- Guides the sprung slider that locks a drone's removable wing.
- Datum: the wing pin's axis, level, at the middle of its groove. The pin is 6 mm across; the groove is 3 mm wide.
- Slider: 1.5 mm sheet, 14 mm wide, upright across the pin. Its foot is 16 mm below the axis and moves 2 mm down. Its finger pad comes down to 8.5 mm above the axis.
- Spring: 5.5 mm across, 14 mm long, under the slider's foot.
- Stop pin: 2 × 10 mm, parallel to the wing pin, 10 mm below it.
- A 3 mm plywood wall stands 6 mm outboard of the datum. Two 2.9 × 13 mm tapping screws come through it, 27 mm apart and 25 mm below the axis.
- Load: 44 N along the pin.
- 600 a year.

Bores and a slot cross inside one small block. A mould would need cores from several sides for 600 pieces a year, so I print it in PA12 powder, which also holds tapping screws.

- The slider's slot is 2.0 × 14.6 mm. It is narrower than the pin's groove, so the slider can rise into it along either wall. The block is 12 mm thick, which leaves 5 mm each side of the slot to take the pin's pull.
- The spring stands in a 6.1 mm bore on a 3 mm floor. Slot and bore open upward, so spring and slider drop in from above and loose powder falls out.
- The stop pin's hole is blind and opens toward the plywood, which then traps the pin.
- Two ears with 2.3 mm pilot holes take each screw 10 mm deep: about 7.5 mm of full thread, then its point.
- The top ends 6.5 mm above the axis, clear of the pressed finger pad.

The model, in FreeCAD:

```python
"""Latch housing."""

import FreeCAD as App
import Part
from FreeCAD import Vector

PLAY = 0.2  # on the wing pin's radius, and on the stop pin's diameter and length
LATCH_TRAVEL = 2
PIN_D = 6
SLIDER_T = 1.5
SLIDER_W = 14
SLIDER_FOOT = -16
STOP_Z, STOP_D, STOP_L = -10, 2, 10
SPRING_D = 5.5
SPRING_L = 14
HOUSING_T, HOUSING_W, HOUSING_TOP, EAR_PITCH, EAR_Z = 12, 20, 6.5, 27, -25


def block(x, y, z):
    """A box between two values on each axis."""
    return Part.makeBox(x[1] - x[0], y[1] - y[0], z[1] - z[0], Vector(x[0], y[0], z[0]))


def span(middle, size):
    return middle - size / 2, middle + size / 2


def rod(a, b, d):
    a, b = Vector(*a), Vector(*b)
    return Part.makeCylinder(d / 2, (b - a).Length, a, b - a)


def slot(x, z, pitch, width):
    """A slot along y that fills the given span of x."""
    y, r = pitch / 2, width / 2
    a, b = Vector(x[0], -y, z - r), Vector(x[0], y, z - r)
    c, d = Vector(x[0], y, z + r), Vector(x[0], -y, z + r)
    outline = Part.Wire([
        Part.LineSegment(a, b).toShape(),
        Part.Arc(b, Vector(x[0], y + r, z), c).toShape(),
        Part.LineSegment(c, d).toShape(),
        Part.Arc(d, Vector(x[0], -y - r, z), a).toShape(),
    ])
    return Part.Face(outline).extrude(Vector(x[1] - x[0], 0, 0))


floor = SLIDER_FOOT - SPRING_L
thickness = span(0, HOUSING_T)

housing = block(thickness, span(0, HOUSING_W), (floor - 3, HOUSING_TOP))
housing = housing.makeFillet(2, [e for e in housing.Edges if e.BoundBox.XLength > HOUSING_T / 2])
housing = housing.fuse(slot(thickness, EAR_Z, EAR_PITCH, 7)).removeSplitter()

for k in (-1, 1):  # pilot holes of the tapping screws
    y = k * EAR_PITCH / 2
    housing = housing.cut(rod((-HOUSING_T, y, EAR_Z), (HOUSING_T, y, EAR_Z), 2.3))
housing = housing.cut(rod((-HOUSING_T, 0, 0), (HOUSING_T, 0, 0), PIN_D + 2 * PLAY))

housing = housing.cut(block(span(0, SLIDER_T + 0.5), span(0, SLIDER_W + 0.6), (SLIDER_FOOT - LATCH_TRAVEL - 1, HOUSING_TOP)))
housing = housing.cut(rod((0, 0, floor), (0, 0, HOUSING_TOP), SPRING_D + 0.6))
housing = housing.cut(rod((HOUSING_T / 2 - STOP_L - PLAY, 0, STOP_Z), (HOUSING_T, 0, STOP_Z), STOP_D + PLAY))

result = housing.removeSplitter()
Part.show(result)
```
